Cover the outer end of a spraying drone's arm, where a 60 mm tube ends inside a metal motor clamp. With x outward along the tube from the rotor's axis and z up from the tube's, the tube and the clamp end at x 38. The clamp has a pad on each side, 42 mm from the middle, with an M4 thread at x -17, z 0. Its top flange is 108 mm wide from z 56 to 63 and carries the motor's plate; its lower lugs, 22 mm wide, reach z -48. The cover slides on from the end after the clamp is tight. Rotor downwash presses on it with some 4 N, while sun and chemicals do the ageing. 1,200 a year.

With 4 N to carry, weathering matters more than strength, so the pod is moulded in ASA with a 2.4 mm wall.

It is a deep cup, closed at the outer end, and runs from x -45 to 78. It narrows from 90 mm at its open rear to 81 at the front, so it leaves the mould along the same line on which it slides over the clamp. Beside the pads 0.1 to 0.8 mm is free on each side, and two M4 screws through drilled 4.5 mm holes hold it there.

The clamp's flange is wider than the pod, so the top is cut away as far as x 41 to 42; the underside is cut back round the lugs too. No edge of these openings leans less than 4° to the mould's travel, so the steel faces that form them close without rubbing. The front has a vent slot of 52 by 11 mm.

The model, in CadQuery:

```python
"""Pod."""

import cadquery as cq

SIDES = (1, -1)
CLEAR = {3: 3.4, 4: 4.5, 5: 5.5, 6: 6.6, 8: 9.0, 10: 11.0, 12: 12.5}

MOUNT_TO = 38
POD_FRONT, POD_REAR, POD_TOP, POD_BOTTOM, POD_WALL, POD_SCREW_X = 78, -45, 58, -54, 2.4, -17
POD_ROWS = [(POD_REAR, 41.4, 45.2, 1.2), (41, 40.4, 44.5, 0.4), (56, 39.9, 40.9, 0.2), (POD_FRONT, 39.5, 40.5, 0)]  # x, half width at the corners, at the waist, draft
POD_VENT = (52, 11, 36)


def outline(plane, *corners):
    """A polygon on a plane; a third number rounds that corner."""
    points = [cq.Vector(c[0], c[1], 0) for c in corners]
    shape = cq.Face.makeFromWires(cq.Wire.makePolygon(points, close=True))
    for point, c in zip(points, corners):
        if len(c) > 2:
            vertex = min(shape.Vertices(), key=lambda v: (v.Center() - point).Length)
            shape = shape.fillet2D(c[2], [vertex])
    return shape.outerWire().moved(cq.Location(plane))


def symmetric(*corners):
    """The corners on the right, followed by their mirror images."""
    return [*corners, *[(-c[0], *c[1:]) for c in reversed(corners) if c[0]]]


def pod_skin(inset=0):
    """The pod before it is hollowed; with inset, the room in it."""
    rows = []
    for x, corner, waist, draft in POD_ROWS:
        x -= inset if x != POD_REAR else 0
        top, bottom = POD_TOP + draft - inset, POD_BOTTOM - draft + inset
        rows.append(
            outline(
                cq.Plane.named("YZ", (x, 0, 0)),
                *symmetric(
                    (corner - inset, bottom, 11 - inset),
                    (corner - inset + 0.2, -30),
                    (waist - inset, -12),
                    (waist - inset, 12),
                    (corner - inset + 0.2, 30),
                    (corner - inset, top, 11 - inset),
                ),
            )
        )
    skin = cq.Workplane(obj=cq.Solid.makeLoft(rows, True).clean())
    return skin.faces(">X").edges().chamfer(3 - inset * 0.58)


def pod_opening(*corners):
    """A cutter right across the pod, from its outline in x and z."""
    plane = cq.Plane.named("XZ", (0, 80, 0))
    return cq.Workplane(plane).add(outline(plane, *corners)).toPending().extrude(160)


w, h, z = POD_VENT
pod = pod_skin().cut(pod_skin(POD_WALL))

# Above and below, the pod is cut away for the motor's mount; no edge leans less than 4 degrees to x.
pod = pod.cut(pod_opening((MOUNT_TO + 7, 94), (MOUNT_TO + 3, 46, 5), (0, 43, 20), (POD_REAR, 18), (POD_REAR, 94)))
pod = pod.cut(pod_opening((43, -101), (29, -39, 8), (POD_REAR + 12, -34, 10), (POD_REAR, -22), (POD_REAR, -101)))

pod = pod.cut(cq.Workplane("YZ", origin=(POD_FRONT, 0, z)).slot2D(w, h).extrude(-POD_WALL))

for s in SIDES:
    mouth = cq.Plane(origin=(POD_SCREW_X, s * 46, 0), xDir=(1, 0, 0), normal=(0, -s, 0))
    pod = pod.cut(cq.Workplane(mouth).circle(CLEAR[4] / 2).extrude(7))

result = pod
```
